Between a robot arm's cast joint housing and the tube of its upper arm sits a part that must come off the housing for service but stay on the tube for good. With z = 0 on the shoulder of the housing's socket, the socket is 128 mm in bore and 11.5 deep, twelve M4 screws enter it radially at z = 5.75, one at 7.5° and the rest every 30° from 45°, and the housing beyond is 138 mm across; the tube, 102 mm outside and 96 inside, starts at z = 2 with its end reduced to 101 mm for 33.2 mm, and is crossed by 4 mm pins at z = 7, at 90° and 270°. The joint bends this connection by up to 360 N m, cables run through the middle, and the shop needs 120 a year.

The two connections differ, so one ring does both. It is turned from thick 6061 tube, which wastes less than solid bar.

Toward the housing it is a spigot 127.9 across and 12 long. That is 0.5 more than the socket, so the spigot's end seats before the shoulder touches. The radial M4 screws find their threads in a wall 13.4 thick.

Toward the arm, a bore of 101.08 takes the tube's end with 0.08 of play for the glue, over 33. At 360 N m the glue sees about 360,000/(π × 50.5² × 33) = 1.4 MPa. Two pins set the angle and back up the glue. They lie in the spigot, so once it is in its socket they can't work out.

A 2 mm floor stops the tube and leaves a 95 mm way for the cables. Outside, the ring narrows in two arcs from 137 to 112, which thins the metal gradually toward the tube.

CAD program (build123d, mm):

```python
"""Collar."""

import math
from functools import cache
from build123d import *

PITCH = {3: 0.5, 4: 0.7, 5: 0.8, 6: 1, 8: 1.25, 10: 1.5, 12: 1, 22: 1, 25: 1.5}  # coarse to M10, fine above
EDGE = 0.5  # lead-in chamfer
SPIGOT_PLAY = 0.1  # between one joint or link and the next
GLUE = 0.08  # play of a bonded seat
TIGHT = 0.02  # interference of a press fit
TUBE_WALL = 3
COLLAR_H = 35
COLLAR_TIP = 112
UPPER_SEAT_D = 101
COLLAR_FLOOR = 2
LINK_PIN = 4
COLLAR_PIN_Z = 7
BOARD_T = 1.6
READ_HEAD = (5, 5, 0.9)
AIR_GAP = 0.45
RING_SHIM = 0.5  # picked from 0.1 to 0.9 for each encoder ring, by a depth gauge on the board's standoffs, to give that gap within 0.05
RING_LIP = 0.8
LINER_L = 3


class JointSize:
    """The sizes of an arm joint; pick chooses between those of J1 to J3 and those of J4 to J6."""

    def __init__(j, name, pick):
        j.name = name
        # outside
        j.d, j.branch_d, j.wall = pick(140, 90), pick(138, 88), pick(6, 4)
        j.end, j.branch, j.top = pick(-84, -54), pick(84, 64), pick(95, 70)
        j.rim, j.slant = pick(49, 35), pick(19, 15)  # the slanted joint with the cap
        j.arch, j.arch_r, j.arch_step = pick(-44, -31), pick(87, 62), 0.5  # the raised skirt
        j.bead, j.bead_h, j.cap_wall, j.cap_edge = 2.5, pick(7, 5), pick(2.5, 2), pick(6, 3.5)
        j.nib, j.notch = pick(4, 3), pick(3, 2.4)  # the bead's point toward the branch; how far each screw's well runs out into the cap's edge
        j.band, j.band_d, j.band_bore = pick(12, 11), pick(139, 89), pick(134, 85)  # the band is stretched onto its lip
        # spigot and socket under each band
        j.lip_d, j.socket, j.throat, j.pocket = pick(135, 86), pick(128, 79), pick(120, 71), pick(52, 38)
        j.seam_m, j.seam_n, j.seam_l = pick(4, 3), pick(12, 8), pick(12, 10)
        # output bearing, its clamp ring and seal
        j.cross_bore, j.cross_d, j.cross_w = pick(80, 40), pick(120, 65), pick(16, 10)
        j.clamp_d, j.clamp_t, j.clamp_pcd, j.clamp_n = pick(135.6, 82), pick(6, 5), pick(127, 73), pick(12, 6)
        j.neck, j.seal_d, j.seal_t = pick(90, 48), pick(102, 56), 4
        j.hub_lip, j.flange_pilot = pick(4, 3), pick(3, 2)
        j.flange_m, j.flange_n, j.flange_pcd, j.flange_l = pick(6, 4), pick(8, 6), pick(64, 30), pick(25, 20)
        j.dowel_d, j.dowel_l, j.dowel_pcd = pick(6, 4), pick(20, 12), pick(64, 31)  # two dowels carry the torque from hub to flange
        # strain wave cup set, size 32 or 17, with a large-bore wave generator
        j.spline_d, j.spline_w, j.teeth_d, j.cup_l = pick(110, 60), pick(14, 6.5), pick(81.3, 43.2), pick(24, 21.5)
        j.spline_m, j.spline_n, j.spline_pcd, j.spline_l = pick(5, 3), pick(12, 8), pick(100, 54), pick(25, 14)
        j.boss_d, j.boss_bore, j.boss_t, j.boss_seat = pick(52, 27.2), pick(26, 11), pick(7, 4), 1.7
        j.boss_rim, j.flex_room = pick(1.5, 1), pick(1.5, 1)  # a narrow rim centres the boss; beyond it the hub leaves the cup's diaphragm room to flex
        j.boss_m, j.boss_n, j.boss_pcd, j.boss_l = pick(8, 5), pick(8, 6), pick(40, 19), pick(20, 12)
        j.v_ring_bore, j.v_ring_d, j.v_ring_h = pick(13.5, 9.7), pick(22, 15), pick(5.5, 4.5)  # keeps the grease out of the rotor shaft
        # frameless motor, 85 x 26 or 50 x 14, on bearings 6805 or 6803
        j.stator_d, j.stack, j.winding, j.stator_rim = pick(85, 50), pick(26, 14), pick(5.5, 4), pick(2.2, 1.6)
        j.gap_d, j.rotor_bore = pick(63, 35), pick(51, 26)
        j.journal, j.ball_d, j.ball_w, j.ball_inner, j.ball_stop = pick(25, 17), pick(37, 26), pick(7, 5), pick(28.8, 19.9), pick(33, 23)
        j.flat = j.journal / 2 - 0.7  # the wave generator and the brake are driven by flats
        j.clip_t, j.clip_groove, j.clip_w, j.clip_lug = pick(1.2, 1), pick(23.9, 16.2), pick(3, 2.3), pick(4.4, 3.8)  # DIN 471: it takes the wave generator's thrust
        j.clip_gap, j.clip_ear, j.clip_hole = pick(4.2, 3.3), pick(4, 3.4), pick(2, 1.7)
        j.shaft_bore, j.tube_d, j.tube_bore = pick(18, 12), pick(14, 10), pick(12, 8)
        j.bush_d, j.bush_l = pick(20, 13), pick(10, 8)  # the cable tube's tail runs in a bush in the rotor shaft
        j.web_t, j.casing_d, j.casing_flange, j.casing_t, j.lead_hole = pick(14, 9), pick(93, 56), pick(125, 80), 4, pick(6, 4)
        # the bearing plate closes a bore in the web that lets the wave generator through; the motor casing holds its lip down, clear of the spline screws' tips
        j.plate_d, j.plate_lip, j.plate_lip_t, j.cord, j.cord_groove = pick(84, 45), pick(92, 53), pick(2.5, 0.9), pick(2, 1.5), pick(2.65, 2)
        # brake, board and cap fixings
        j.brake_d, j.brake_h, j.brake_pcd, j.brake_l = pick(76, 52), pick(16, 10.5), pick(66, 43), pick(20, 12)
        j.post_m, j.post_r, j.post_af, j.post_l, j.cap_post_l = pick(4, 3), pick(58, 36), pick(7, 5.5), pick(75, 45), 10
        j.board_d, j.cable_r, j.lead_r, j.cap_seat_t = pick(127, 81), pick(55, 35), pick(55, 33.5), 3.4
        j.well, j.phases_d, j.core_d = pick(4.5, 3.5), pick(3.8, 2.8), pick(3, 2.2)
        j.lane, j.coax_x, j.slack_r = pick(3.4, 2.6), pick(4, 2.7), pick(34, 22)
        j.release = pick((-45, -10), (-29, -8))
        # heights along the axis, from the output to the cap
        j.face = j.end - j.band
        j.cross = j.end + j.clamp_t
        j.boss = j.cross + j.cross_w + j.hub_lip
        j.sole = j.boss + 2
        j.hub_low, j.hub_face, j.hub_top = j.cross + j.flange_pilot, j.sole - j.flex_room, j.boss + j.boss_seat
        j.spline = j.boss + j.cup_l
        j.cam = j.spline + 0.5
        j.clip_slot = j.cam - j.clip_t - 0.1
        j.shaft_low = j.clip_slot - 2
        j.web = j.spline + j.spline_w
        j.floor = j.web + j.web_t
        j.shelf = j.floor + 3
        j.front_ball = j.floor - 1 - j.ball_w
        j.o_ring = (j.web + 1 + j.floor - j.plate_lip_t) / 2
        j.stator = j.floor + pick(2, 1) + j.winding
        j.rear_ball = j.stator + j.stack + j.winding + pick(2, 1)
        j.brake = j.rear_ball + j.ball_w + pick(2, 1.5)
        j.board = j.floor + j.casing_t + j.post_l
        j.track = j.board - READ_HEAD[2] - AIR_GAP
        j.disc_top = j.brake + pick(10, 6)
        j.shaft_top = j.board - pick(7, 6)
        j.tube_low, j.tail, j.tube_top = j.cross + j.flange_pilot + 1.5, j.shaft_top - j.bush_l - 3, j.board - RING_SHIM
        j.liner = j.board + RING_LIP + LINER_L
        j.cap_seat = j.board + BOARD_T + j.cap_post_l
        j.offset = j.branch - j.face  # from one axis to the next, branch on output


ARM = JointSize("Arm", lambda large, small: large)


def half_section(points, edge=EDGE):
    """The half section through (radius, height) points, for revolving; square outside corners are chamfered."""
    corners = [Vector(r, 0, z) for r, z in points]
    sense = sum(a.cross(b).Y for a, b in zip(corners, corners[1:] + corners[:1]))
    outline = []
    for before, at, after in zip(corners[-1:] + corners, corners, corners[1:] + corners[:1]):
        a, b = at - before, after - at
        if edge and at.X > 0 and a.normalized().cross(b.normalized()).Y * math.copysign(1, sense) > 0.95:
            size = min(edge, 0.4 * a.length, 0.4 * b.length)
            outline += [at - a.normalized() * size, at + b.normalized() * size]
        else:
            outline.append(at)
    return Face(Wire.make_polygon(outline))


def sink(points):
    """Cuts a hole of this section at each current location, down its z axis; it starts just above the face."""
    add(Solid.revolve(half_section([(0, EDGE), *points], 0), 360, Axis.Z), mode=Mode.SUBTRACT)


def drill_point(d, depth):
    return [(d / 2, -depth), (0, -depth - 0.3 * d)]


def drilled(d, depth):
    sink([(d / 2, EDGE), *drill_point(d, depth)])


def tapped(m, depth, blind=True):
    core = m - PITCH[m]
    sink([(m / 2, EDGE), (m / 2, -depth), *([(core / 2, -depth), *drill_point(core, depth + 3 * PITCH[m])] if blind else [(0, -depth)])])


def facing(at, normal):
    return Plane(at, z_dir=normal).location


def radially(angles, r, z):
    return [Rot(0, 0, a) * facing((r, 0, z), (1, 0, 0)) for a in angles]


def seam_holes(j, d):
    """The places of the radial screws on diameter d, in a socket's frame: its shoulder on z = 0, its mouth up. The first is out of step, so a seam closes one way only."""
    return radially([(k + 0.5 if k else 0.25) * 360 / j.seam_n for k in range(j.seam_n)], d / 2, (j.band - EDGE) / 2)


def collar_pins(r, z=COLLAR_PIN_Z):
    return radially((90, 270), r, z)


@cache
def make_collar():
    """In its socket's frame: the spigot ends on z = 0 and the tube leaves upward."""
    j, seat = ARM, COLLAR_FLOOR
    spigot, bore, shoulder = (j.socket - SPIGOT_PLAY) / 2, (UPPER_SEAT_D + GLUE) / 2, j.branch_d / 2 - 0.5
    with BuildPart() as collar:
        with BuildSketch(Plane.XZ) as section:
            with BuildLine():
                root, waist, tip = (shoulder, j.band), (COLLAR_TIP / 2 + 4, COLLAR_H - 9), (COLLAR_TIP / 2, COLLAR_H)
                Polyline(tip, (bore + EDGE, COLLAR_H), (bore, COLLAR_H - EDGE), (bore, seat), (bore - TUBE_WALL, seat), (bore - TUBE_WALL, 0),
                         (spigot - EDGE, 0), (spigot, EDGE), (spigot, j.band), root)
                RadiusArc(root, waist, -22)
                RadiusArc(waist, tip, 16)
            make_face()
            chamfer([section.vertices().sort_by_distance(corner)[0] for corner in (root, tip)], EDGE)
        revolve(axis=Axis.Z)
        with Locations(seam_holes(j, j.socket)):
            tapped(j.seam_m, spigot - bore + 1, blind=False)
        with Locations(collar_pins(j.socket / 2)):
            drilled(LINK_PIN - TIGHT, spigot - bore + 1)
    return collar.part


result = make_collar()
```
